The moving end of a cable chain hangs from this arm, which travels with the gantry's bridge at 1 m/s.

Take the saddle's side face as y = 0 and the middle of the arm's support as x = 0, along the travel. The support is an upright plate, 70 mm long and 6.35 mm thick, standing against that face; the arm is welded on its top edge.

The chain's end clip lies flat against the underside. It is 132 mm wide, centred at y = 74 mm, with a 3 mm foot. Two M5 x 12 screws come up through it at x = 20 mm, y = 56 and 92 mm. They must hold without loose nuts. Allow 100 N in any direction for chain, cables and jerks. Dusty hall, painted machine, 12 a year.

The screws come from below and can't have nuts, so the arm itself must hold the thread. That sets the thickness: 9.53 mm plate gives an M5 x 12 screw the full 9 mm left after the clip's foot.

Strength then comes free. At the support, 100 x (74 − 6.35) / (70 x 9.53² / 6) = 6.4 MPa.

The arm is a plain rectangle, laser-cut from S355 because it is welded. It is 70 mm long, the same as its support, so the weld runs the full length. It reaches y = 142 mm, which covers the clip's far edge at 140 mm.

With square edges that weld would have no room: the clip's near edge at y = 8 mm leaves 1.65 mm beside the support, too little for a fillet, and the other three sides are flush. So the arm's lower edge at y = 0 has a 4 mm x 45° bevel, ground after cutting and welded from the saddle's side only; 100 N then puts 100 x 74 / (70 x 4² / 6) = 40 MPa on the weld.

A folded sheet bracket would be lighter, but would need weld nuts for the two screws. Here they are simply drilled and tapped.

The part in CadQuery (millimetres):

```python
"""Saddle chain arm."""

import cadquery as cq

BOTH = (-1, 1)
T10 = 9.53
SPAN = 5000
RUNWAY_W = 228.6
CLIP_TONGUE = 35
CLIP_BOLT = (-20, 18)
TRAY_W = 148
X_CHAIN_AT = (-205, (RUNWAY_W + TRAY_W - SPAN) / 2)
X_ARM = (70, 142)
WELD_BEVEL = 4  # room for the weld to the support, laid from the saddle's side
CLIP_THREAD = 5

TRAY_CLIP_Y = [X_CHAIN_AT[1] + SPAN / 2 - RUNWAY_W / 2 + s * CLIP_BOLT[1] for s in BOTH]
X_ARM_HOLES = [(-CLIP_BOLT[0], y) for y in TRAY_CLIP_Y]

result = (
    cq.Workplane("XY", origin=(CLIP_TONGUE - X_ARM[0], 0, 0))
    .box(X_ARM[0], X_ARM[1], T10, centered=False)
    .faces("<Z")
    .edges("<Y")
    .chamfer(WELD_BEVEL)
    .faces(">Z")
    .workplane(origin=(0, 0, 0))
    .pushPoints(X_ARM_HOLES)
    .hole(CLIP_THREAD)
)
```
